A steel skirt 825 mm long and 3 mm thick hangs along a cart's side on six M6 screws. One of them sits in the upper row with no post behind it. This part gives that screw its thread.

- Welded under the flange of the edge beam. The flange reaches from the skirt's outer face to 45 mm inward. The beam is folded, with an outside radius of 10 mm, so the flange's underside is flat only from 10 mm inward.
- Screw centre 23 mm below the flange; screw M6 x 12, through the skirt's 7 mm hole.
- The skirt's inner face lies 3 mm in from the flange's outer edge, and its top edge is level with the flange's underside.
- Carries its share of a 5 kg skirt, plus knocks.
- The frame may be 2 mm out after welding, and the skirt must still fit.
- 200 a year.

The screw needs a face against the skirt, and that face needs a stiff root on the flange. A short piece of 40 x 40 x 6 angle gives both: one leg lies behind the skirt, the other runs inward and stops the first from folding under a knock. From the skirt's inner face the 40 mm leg ends 2 mm short of the flange's toe, so it can be welded along both sides. The leg behind the skirt stands under the beam's bend: the gap above it grows from almost nothing at its inner face to 2.9 mm at the skirt. It is welded along its inner face only, since a bead on the outer one would hold the skirt off.

It is sawn 46 mm long, which puts the screw at mid-length, 23 mm below the flange. The hole lies 21 mm from the heel, well clear of the inward leg.

A 7 mm hole forgives only half a millimetre, less than the welding error. So the M6 thread is spotted through the skirt, drilled and tapped after the tab is welded on. S235 welds and taps easily, and the screw fills all 6 mm of thread.

The model, in build123d:

```python
"""Skirt tab. The origin is the heel at mid-length, 23 mm below the flange; x runs along the skirt, y inward from its inner face, z up."""

from build123d import *

POST = (40, 40, 6)
TAB_L = 46
POST_HOLE = 21
CUT = Mode.SUBTRACT


def outline(*corners, plane=Plane.XY):
    """A sketch through corners (u, v) or (u, v, radius)."""
    with BuildSketch() as sketch:
        Polygon(*[c[:2] for c in corners], align=None)
        for corner in corners:
            if len(corner) == 3:
                fillet(sketch.vertices().sort_by_distance((*corner[:2], 0))[0], corner[2])
    face = sketch.face()
    return plane * (face if face.normal_at().Z > 0 else -face)


def angle(u, v, wall, radius=0, plane=Plane.XY):
    """A rolled angle, or with a radius a bent one, with its heel at the origin."""
    heel, root = ((0, 0, radius + wall), (wall, wall, radius)) if radius else ((0, 0), (wall, wall))
    return outline(heel, (u, 0), (u, wall), root, (wall, v), (0, v), plane=plane)


length = TAB_L
rows = [0]
legs = (Plane.XZ,)

with BuildPart() as part:
    extrude(angle(*POST), amount=length / 2, both=True)
    with BuildSketch(*legs):
        with Locations(*[(POST_HOLE, z) for z in rows]):
            Circle(6 / 2)
    extrude(amount=POST[2], both=True, mode=CUT)

result = part.part
```
